Each carbon brush of a 230 V, 240 W sander motor slides in a straight sleeve towards the commutator, and this part is that sleeve. The carbon is 5 × 8 mm in section and 12 mm long, with 0.4 mm chamfers along its edges; measured from the inner face of the cap behind it, the commutator is 21 mm away, and a spring of 1.6 N does the pushing while the carbon wears by up to 6.5 mm without jamming or tipping. An insulating plastic holder is moulded round the sleeve as far as 13.8 mm from the cap and must keep it from sliding; brush heat and carbon dust are constant, and with two in each tool we need 200,000 a year.

The sleeve must stay straight and smooth beside a hot brush, where bare plastic could soften, so it is brass. At 200,000 a year, 0.5 mm strip is pierced, blanked and folded round a mandrel on a multi-slide, which leaves a 0.2 mm seam in one narrow side.

The inside is 5.1 × 8.1 mm, so the carbon has 0.05 mm of play each way. The 0.4 mm inner corners clear its chamfers.

The length is 19 mm, which stops 2 mm short of the commutator. A new carbon is guided over 10 mm. After 6.5 mm of wear it is 5.5 mm long and still has 3.5 mm in the sleeve.

Two 2.5 mm holes in the broad sides, 8 mm from the outer end, fill with the holder's plastic and lock the sleeve endways.

The part in OpenSCAD (millimetres):

```openscad
// Brush guide.

$fn = 96;

carbon = [5, 8, 12];
guide_t = 0.5;
guide_r = 0.4;
guide_l = 19;
guide_seam = 0.2;
key_d = 2.5;
key_z = 8;
guide = [carbon[0] + 0.1 + 2 * guide_t, carbon[1] + 0.1 + 2 * guide_t];
eps = 0.01;

module rounded_rect(size, r) {
    offset(r = r) offset(delta = -r) square(size, center = true);
}

// The outside of the guide, with the two holes by which the holder keys it.
module guide_form() {
    difference() {
        linear_extrude(guide_l) rounded_rect(guide, guide_r + guide_t);
        translate([0, 0, key_z])
            rotate([0, 90, 0])
                cylinder(d = key_d, h = 2 * guide[0], center = true);
    }
}

module bore() {
    translate([0, 0, -eps])
        linear_extrude(guide_l + 2 * eps)
            rounded_rect([guide[0] - 2 * guide_t, guide[1] - 2 * guide_t], guide_r);
}

module seam() {
    translate([0, guide[1] / 2, -eps])
        linear_extrude(guide_l + 2 * eps)
            square([guide_seam, 3 * guide_t], center = true);
}

difference() {
    guide_form();
    bore();
    seam();
}
```
